A gliding cable chain, 120 mm wide and 50 high, runs behind the machine's beam and needs a channel to lie in. Yours is the left length, from x = -1,980 to x = 100, where a second length of matching section joins on. Zero height is the top of the posts that carry it.

- Posts at x = -1,600, -800 and 0, each with two M5 threads 30 mm either side of the chain's centre line.
- The chain's fixed end is at x = -760. It has a bracket on each side, outer faces 67 mm from the centre line, with M5 threads at x = -775 and -745, 25 mm up.
- Cables enter from below at x = -880 through a bought frame for a 108 mm square hole with 20 mm corners.
- The chain's upper run slides back over the lower one, its top 106 mm up. It travels on to x = -1,940, where no lower run lies beneath it. Left of the fixed end it slides on two steel glide rails, 20 mm wide and 3 mm thick, welded inside the walls from x = -1,970 to -800, their tops 56.5 mm up.

Chain and cables weigh about 5 kg/m a run. Expect grinding dust. Twelve a year.

A folded U does nearly everything here: the floor carries the lower run, the walls guide both runs and hold the glide rails. The rails must be welded in before the chain is laid: without them the upper run would drop 53.5 mm left of the fixed end, onto the floor and the incoming cables. I cut it from 3 mm DC01 sheet and make two bends, then powder-coat it after welding.

The brackets set the inside width at 134 mm, which leaves the chain 7 mm each side. The walls are 105 mm high, so they guard almost the full height of the upper run as well as the lower.

Six 5.5 mm holes in the floor meet the posts' threads, and two in each wall take the fixed brackets. The cable opening is cut in the same laser run. It leaves 13 mm of floor to each wall, enough to clear the 3 mm inside bends and seat the frame's rim. Between posts 800 mm apart, two runs weigh about 80 N, which a channel this deep hardly feels.

CAD program (build123d, mm):

```python
"""Trough."""

import math
from dataclasses import dataclass, replace
from build123d import *

X, Y, Z = Vector(1, 0, 0), Vector(0, 1, 0), Vector(0, 0, 1)
ADD, CUT = Mode.ADD, Mode.SUBTRACT
CLEARANCE = {3: 3.4, 4: 4.5, 5: 5.5, 6: 6.6, 8: 9, 10: 11, 12: 13.5, 16: 17.5, 20: 22}
COUNTERBORE = {3: 6.5, 4: 8, 5: 9.5, 6: 11, 8: 15, 10: 18, 12: 20}


def facing(origin, way, along=None):
    """A place whose z looks that way."""
    return Plane(origin, x_dir=along, z_dir=way).location


def point(place, *p):
    return (place * Pos(*p)).position


def direction(place, way):
    return point(place, way) - place.position


def grid(xs, ys, zs):
    xs, ys, zs = (v if isinstance(v, (tuple, list)) else [v] for v in (xs, ys, zs))
    return [Vector(x, y, z) for x in xs for y in ys for z in zs]


def pair(half, middle=0):
    return (middle - half, middle + half)


def row(count, step, middle=0):
    return [middle + (k - (count - 1) / 2) * step for k in range(count)]


@dataclass(frozen=True)
class Bolts:
    """Like screws: thread, length, the thickness that they clamp, the way their heads look, where the heads bear, and how deep they are sunk. Dowels are given likewise."""
    d: int
    length: int
    grip: float
    way: Vector
    seats: list
    sunk: float = 0
    kind: str = "Cap"

    def at(self, *places):
        return replace(self, way=direction(places[0], self.way), seats=[point(p, s) for p in places for s in self.seats])

    def within(self, place):
        return self.at(place.inverse())

    def frames(self, down=0):
        return [facing(s - self.way * down, self.way) for s in self.seats]


FRAME_X = row(5, 800)
TROUGH_X = (-1980, 100, 1700)
TROUGH_W = 140
TROUGH_H = 105
TROUGH_T = 3
SIDES = [Rot(0, 0, 0), Rot(0, 0, 180)]
TROUGH_BOLTS = Bolts(5, 10, TROUGH_T, Z, grid(0, pair(30), TROUGH_T), kind="Button")
X_CHAIN = (120, 50, 58, 178)
X_CHAIN_FIXED = -760
X_ANCHORS = [Pos(X_CHAIN_FIXED, 0, 0) * side for side in SIDES]
TROUGH_HOLE = (pair(54, X_CHAIN_FIXED - 120), pair(54))
X_CHAIN_BOLTS = Bolts(5, 8, TROUGH_T, Y, grid(pair(15), TROUGH_W / 2, X_CHAIN[1] / 2), kind="Button")
UP = (Align.CENTER, Align.CENTER, Align.MIN)


def rod(d, length, *starts, way=Z, mode=ADD):
    with Locations(*[facing(s, way) for s in starts or [(0, 0, 0)]]):
        Cylinder(d / 2, length, align=UP, mode=mode)


def bore(d, length, *starts, way=Z):
    rod(d, length, *starts, way=way, mode=CUT)


def clearance_holes(*sets):
    for b in sets:
        bore(CLEARANCE[b.d], b.grip, *b.seats, way=-b.way)
        if b.sunk:
            bore(COUNTERBORE[b.d], b.sunk, *b.seats, way=b.way)


def outline(plane, points, radius=0, corners=None):
    with BuildSketch(plane) as sketch:
        Polygon(*anticlockwise(points), align=None)
        if radius:
            fillet([v for v in sketch.vertices() if corners is None or any(math.dist((v.X, v.Y), points[k]) < 0.01 for k in corners)], radius)
    return sketch.sketch


def anticlockwise(points):
    area = sum(a[0] * b[1] - b[0] * a[1] for a, b in zip(points, [*points[1:], points[0]]))
    return points if area > 0 else points[::-1]


def rectangle(plane, us, vs, radius=0):
    return outline(plane, [(us[0], vs[0]), (us[1], vs[0]), (us[1], vs[1]), (us[0], vs[1])], radius)


def symmetric(half):
    return [*half, *[(-u, v) for u, v in half[::-1]]]


def folded(plane, line, t, radius=None):
    """The section of a folded sheet: one face follows the line, the metal lies to its left, and each bend has that inside radius."""
    radius, line = radius or t, [Vector(*p) for p in line]
    ways = [(b - a).normalized() for a, b in zip(line, line[1:])]
    lefts = [Z.cross(w) for w in ways]
    other = [p + (a + b) * (t / (1 + a.dot(b))) for p, a, b in zip(line, [lefts[0], *lefts], [*lefts, lefts[-1]])]
    with BuildSketch(plane) as sketch:
        Polygon(*[(p.X, p.Y) for p in line + other[::-1]], align=None)
        for p, q, a, b in zip(line[1:], other[1:], ways, ways[1:]):
            inner, outer = (q, p) if a.cross(b).Z > 0 else (p, q)
            fillet(sketch.vertices().sort_by_distance(outer)[0], radius + t)
            fillet(sketch.vertices().sort_by_distance(inner)[0], radius)
    return sketch.sketch


def trough_length(x0, x1):
    with BuildPart() as trough:
        extrude(folded(Plane.YZ.offset(x0), symmetric([(-TROUGH_W / 2, TROUGH_H), (-TROUGH_W / 2, 0)]), TROUGH_T), amount=x1 - x0, dir=X)
        clearance_holes(TROUGH_BOLTS.at(*[Pos(x, 0, 0) for x in FRAME_X if x0 < x < x1]))
    return trough.part


with BuildPart() as trough:
    add(trough_length(*TROUGH_X[:2]))
    extrude(rectangle(Plane.XY, *TROUGH_HOLE, 20), amount=TROUGH_T, mode=CUT)
    clearance_holes(*[X_CHAIN_BOLTS.at(anchor) for anchor in X_ANCHORS])

result = trough.part
```
